Seal for the lid of a small connector box on a robot's wrist, used outdoors. Positions are from the wrist's pivot axis, in the plane of the lid.
- The box's rim runs from x 38 to 60 and y −18 to 20. The pocket inside it runs from x 40 to 58 and y −16 to 18, with corners of 3.5.
- The lid seats hard on a wall beyond x 60 and, at the same height, on a gear cap at the pivot axis, which leaves a gap of 2 mm over the rim.
- Two screws hold the thin lid, at x 63, y 1 and at the pivot axis itself.
- The lid is lifted whenever the harness is unplugged, and the seal shouldn't fall out.
- 20 a year.

Both screws lie outside the rim, one close by and one 38 mm away, so a stiff seal would bow the thin lid between them. Closed-cell EPDM foam needs little force and keeps water out through its section.

The sheet is 3 mm for a 2 mm gap. It is squeezed by a third, and the hard seats under both screws, on the front wall and on the gear cap, stop anyone from crushing it further.

Its shape is the rim's: 22 × 38 mm outside and 18 × 34 inside, which leaves a strip 2 mm wide. It has no screw holes, so there is nothing to leak there. Lasering cuts so thin a frame cleanly without a die. The sheet must be free of chlorine, as neoprene or PVC in it would give off hydrogen chloride under the laser. An adhesive underside keeps it on the box when the lid comes off.

The model, in build123d:

```python
"""Plug box gasket."""

from functools import cache
from build123d import *

ADD, CUT = Mode.ADD, Mode.SUBTRACT


def oblong(x0, x1, y0, y1, r=0):
    return [(x, y, r) if r else (x, y) for x, y in ((x0, y0), (x1, y0), (x1, y1), (x0, y1))]


FOAM_T = 3
PLUG_BOX = (38, 66, -18, 20)
PLUG_LEDGE = PLUG_BOX[1] - 6  # the lid seats on the front wall beyond it
PLUG_POCKET = oblong(PLUG_BOX[0] + 2, PLUG_LEDGE - 2, PLUG_BOX[2] + 2, PLUG_BOX[3] - 2, 3.5)


def outline(*corners):
    """A face through (x, y) corners; a third number rounds that corner."""
    points = [c[:2] for c in corners]
    if sum(a[0] * b[1] - a[1] * b[0] for a, b in zip(points, points[1:] + points[:1])) < 0:
        points.reverse()
    face = Face(Wire.make_polygon([(*p, 0) for p in points]))
    for x, y, r in (c for c in corners if len(c) == 3):
        face = face.fillet_2d(r, [face.vertices().sort_by_distance((x, y, 0))[0]])
    return face


def prism(corners, z0, z1, mode=ADD, plane=Plane.XY):
    """Extrudes an outline from z0 to z1 along the plane's normal."""
    extrude(plane.offset(z0) * outline(*corners), z1 - z0, dir=plane.z_dir, mode=mode)


def block(x0, x1, y0, y1, z0, z1, r=0, mode=ADD):
    prism(oblong(x0, x1, y0, y1, r), z0, z1, mode)


@cache
def make_plug_box_gasket():
    with BuildPart() as gasket:
        block(PLUG_BOX[0], PLUG_LEDGE, *PLUG_BOX[2:], 0, FOAM_T, 2)
        prism(PLUG_POCKET, 0, FOAM_T, CUT)
    return gasket.part


result = make_plug_box_gasket()
```
